The last gear of a robot's wrist drive turns the tilting body, which also needs one of its two journals here.

Datum: the tilting body's flat side face, on the tilt axis, measured outward.
- The body has a 30 mm locating bore, 5 mm deep, and eight M8 threads on a 42 mm circle, the first at 22.5°.
- Lip seal for a 60 mm shaft, from 5.5 to 10.5 mm. The journal enters it during assembly.
- Ball bearing of 60 mm bore from 12 to 22 mm. The housing floor is level with its outer face.
- Driving pinion: 18 teeth, module 2, 20°, centre 67 mm away, teeth from 23 to 44 mm. Another wheel passes at 45 mm.
- The gear room's radius is 53 mm.
- 250 N m at peak, reversing; backlash 0.08 mm, shared equally.
- Oil on the gear side must not reach the body.
- 1,000 a year.

Gear and journal are one piece, which saves a joint and keeps the teeth true to the bearing. It is 16MnCr5, turned, drilled, hobbed, case-hardened and ground.

The 67 mm centre distance gives 49 teeth, 102 mm over the tips. At peak they carry 250 / 0.049 = 5.1 kN. On a 20 mm face, 5,100 / (20 × 2 × 0.41) is about 310 MPa. The gear ends 43 mm out, 2 mm before the passing wheel.

A 65 mm collar, 1 mm thick, seats the bearing's inner ring and keeps the teeth off the housing floor. The journal is 60.02 mm, and its free end has a slim cone that opens the seal lip without cutting it. A 30 mm spigot centres the part in the body.

Eight M8 screws, sunk 9 mm into the gear face, grip 8 × 22 kN × 0.15 × 21 mm = 550 N m. The centre stays solid, so the only way for oil through the part is the screw holes, which take sealing washers.

The model, in build123d:

```python
"""J5 output gear; J5 is the tilt axis. z runs from the gear's outer face toward the body, whose side face is at z = 43."""

import math
from typing import NamedTuple
from build123d import *

X, Y, Z = Vector(1, 0, 0), Vector(0, 1, 0), Vector(0, 0, 1)
CUT = Mode.SUBTRACT


def ring(pcd, angles, centre=(0, 0)):
    """Places on a pitch circle."""
    return [(centre[0] + pcd / 2 * math.cos(math.radians(a)), centre[1] + pcd / 2 * math.sin(math.radians(a))) for a in angles]


def evenly(count, first=0):
    return [first + 360 * k / count for k in range(count)]


LEAD_IN = 0.5
DRILL_POINT = 140
PITCH = {3: 0.5, 4: 0.7, 5: 0.8, 6: 1, 8: 1.25, 10: 1.5, 12: 1.75, 16: 2}
CLEAR = {3: 3.4, 4: 4.5, 5: 5.5, 6: 6.6, 8: 9, 10: 11, 12: 13.5, 16: 18}
COUNTERBORE = {4: 8, 5: 9.5, 6: 11, 8: 15, 10: 18, 12: 21, 16: 36}
GEAR_PLAY = 0.02
SHAFT_CONE = (2, 5.5)
JOURNAL_PRESS = 0.02
BACKLASH = 0.04  # mm off each tooth
LAST_MODULE, LAST_WIDTH = 2, 20  # module and face width of this gear
FLOOR_Y = 72
J5_WHEEL = 49
J5_BEARING = (60, 78, 10)
TRUNNION_SCREWS = ring(42, evenly(8, 22.5))
TRUNNION_SPIGOT = 30
TILT_HALF = 50
KEYS = {14: (5, 2), 16: (5, 2), 19: (6, 2.5), 20: (6, 2.5), 24: (8, 3)}  # DIN 6885: width, height over the shaft


class Round(NamedTuple):
    centre: tuple
    d: float


def outline(corners):
    """A round, or a polygon in which a third number rounds that corner."""
    if isinstance(corners, Round):
        return discs(corners.d, [corners.centre])
    with BuildSketch() as sketch:
        Polygon(*[c[:2] for c in corners], align=None)
        for a, b, radius in (c for c in corners if len(c) == 3):
            fillet(sketch.vertices().sort_by_distance((a, b, 0))[0], radius)
    return sketch.sketch


def box(a0, b0, a1, b1, *radius):
    return [(a0, b0, *radius), (a1, b0, *radius), (a1, b1, *radius), (a0, b1, *radius)]


def discs(d, places=((0, 0),)):
    with BuildSketch() as sketch:
        with Locations(*places):
            Circle(d / 2)
    return sketch.sketch


def level_plane(way, level):
    """The plane square to an axis. Its sketches read (y, z), (x, z) or (x, y)."""
    return Plane.YZ.offset(level) if way.X else Plane.XZ.offset(-level) if way.Y else Plane.XY.offset(level)


def stand(way, level, place=(0, 0)):
    """The location at a place of that plane, with its z along the way."""
    return Plane(level_plane(way, level).from_local_coords(place), x_dir=Y if way.X else X, z_dir=way).location


def pad(sketch, axis, start, end, mode=Mode.ADD):
    return extrude(level_plane(axis, start) * sketch, end - start, dir=axis, mode=mode)


def revolved(profile, places):
    """A half section of (radius, height), revolved at each location."""
    solid = Solid.revolve((Plane.XZ * outline(profile)).face(), 360, Axis.Z)
    return [place * solid for place in places]


def spin(profile, places=(Location(),), mode=Mode.ADD):
    return add(revolved(profile, places), mode=mode)


class Holes(NamedTuple):
    """Holes from the level down: "clear" for a screw, "tap", "ream" or "drill". Over the level a counterbore or spot face is sunk."""
    name: str
    way: Vector
    level: float
    places: list
    kind: str
    size: float
    depth: float
    through: bool = False
    sunk: float = 0
    spot: float = 0
    fine: float = 0

    @property
    def pitch(self):
        return self.fine or PITCH.get(self.size)

    @property
    def drill(self):
        return CLEAR[self.size] if self.kind == "clear" else self.size - {"tap": self.pitch, "ream": 0.2, "drill": 0}[self.kind]

    @property
    def drilled(self):
        """How deep the drill's full diameter goes."""
        return self.depth + ((3 + self.through) * self.pitch if self.kind == "tap" else 1.5)

    @property
    def counterbore(self):
        return self.spot or COUNTERBORE[self.size]

    def removes(self):
        core = self.drill / 2
        r = self.size / 2 if self.kind in ("tap", "ream") else core
        depth = self.depth + self.through * (2 * self.pitch if self.kind == "tap" else 0.8)
        profile = [(0, -self.drilled - core / math.tan(math.radians(DRILL_POINT / 2))), (core, -self.drilled)]
        profile += [(core, -depth), (r, -depth)] * (r > core) + [(r, 0)]
        if self.sunk:
            profile += [(self.counterbore / 2, 0), (self.counterbore / 2, self.sunk)]
        return revolved(profile + [(0, self.sunk)], [stand(self.way, self.level, p) for p in self.places])


def machine(features):
    for feature in features:
        add(feature.removes(), mode=CUT)


def gear_outline(module, teeth):
    """Involute teeth of 20 degrees; the first is centred on +x."""
    pitch_r = module * teeth / 2
    base_r, root_r, tip_r = pitch_r * math.cos(math.radians(20)), pitch_r - 1.25 * module, pitch_r + 1.1 * module

    def involute(r):
        angle = math.acos(min(base_r / r, 1))
        return math.tan(angle) - angle

    def half_tooth(r):
        return math.degrees((math.pi / 2 - BACKLASH / module) / teeth + involute(pitch_r) - involute(r))

    foot_r = max(base_r, root_r)
    radii = [root_r] + [foot_r + (tip_r - foot_r) * (k / 6) ** 1.5 for k in range(base_r <= root_r, 7)]
    rising, falling = ([Vector(ring(2 * r, [side * half_tooth(r)])[0]) for r in radii] for side in (-1, 1))
    tooth = [Edge.make_spline(rising), Edge.make_line(rising[-1], falling[-1]), Edge.make_spline(falling[::-1]),
             Edge.make_line(falling[0], rising[0].rotate(Axis.Z, 360 / teeth))]
    return Face(Wire([edge.rotate(Axis.Z, angle) for angle in evenly(teeth) for edge in tooth]))


def keyway_depth(d):
    return d / 2 + KEYS[d][1] + 0.3


def keyway(d):
    return outline(box(0, -KEYS[d][0] / 2, keyway_depth(d), KEYS[d][0] / 2))


class Teeth(NamedTuple):
    module: float
    count: int
    start: float
    end: float

    @property
    def tip(self):
        return self.module * (self.count + 2) / 2

    def cut(self):
        with BuildSketch() as gaps:
            Circle(self.tip + self.module)
            add(gear_outline(self.module, self.count), mode=CUT)
        pad(gaps.sketch, Z, self.start, self.end, CUT)


def stepped(*steps, bore=(), cones=None):
    """A half section from (diameter, start, end) outside and inside. Every edge that stands out is chamfered, or has the cone given for its (diameter, height)."""
    def flank(rows):
        return [(d / 2, z) for d, start, end in rows for z in (start, end)]

    corners = flank(steps) + (flank(bore)[::-1] or [(0, steps[-1][2]), (0, steps[0][1])])
    profile = []
    for before, corner, after in zip(corners[-1:] + corners, corners, corners[1:] + corners):
        into, out = Vector(corner) - Vector(before), Vector(after) - Vector(corner)
        if corner[0] and into.cross(out).Z > 0:
            across, along = (cones or {}).get((2 * corner[0], corner[1]), (LEAD_IN, LEAD_IN))
            profile += [tuple(Vector(corner) + way.normalized() * (across if way.X else along))[:2] for way in (-into, out)]
        else:
            profile.append(corner)
    return profile


J5_JOURNAL, J5_SPIGOT = J5_BEARING[0] + JOURNAL_PRESS, TRUNNION_SPIGOT - GEAR_PLAY


def with_journal(*steps, shoulder_y, hollow=0):
    """The steps, and from their shoulder on a J5 bearing the journal and the spigot."""
    start = steps[-1][2]
    face = start + shoulder_y - TILT_HALF
    return stepped(*steps, (J5_JOURNAL, start, face), (J5_SPIGOT, face, face + 4), bore=[(hollow, 0, face + 4)] * bool(hollow), cones={(J5_JOURNAL, face): SHAFT_CONE})


TRUNNION_COLLAR = (65, 5)
J5_WHEEL_SINK = 9
J5_WHEEL_TEETH = Teeth(LAST_MODULE, J5_WHEEL, 0, LAST_WIDTH)
J5_WHEEL_BLANK = with_journal((2 * J5_WHEEL_TEETH.tip, 0, LAST_WIDTH), (TRUNNION_COLLAR[0], LAST_WIDTH, LAST_WIDTH + 1), shoulder_y=FLOOR_Y)
J5_WHEEL_CUTS = [Holes("screw holes", -Z, J5_WHEEL_SINK, TRUNNION_SCREWS, "clear", 8, LAST_WIDTH + 1 + FLOOR_Y - TILT_HALF - J5_WHEEL_SINK, True, sunk=J5_WHEEL_SINK)]
profile = J5_WHEEL_BLANK
teeth = J5_WHEEL_TEETH
keyed = 0
cuts = J5_WHEEL_CUTS

with BuildPart() as part:
    spin(profile)
    if teeth:
        teeth.cut()
    if keyed:
        pad(keyway(keyed), Z, 0, max(z for _, z in profile), CUT)
    machine(cuts)

result = part.part
```
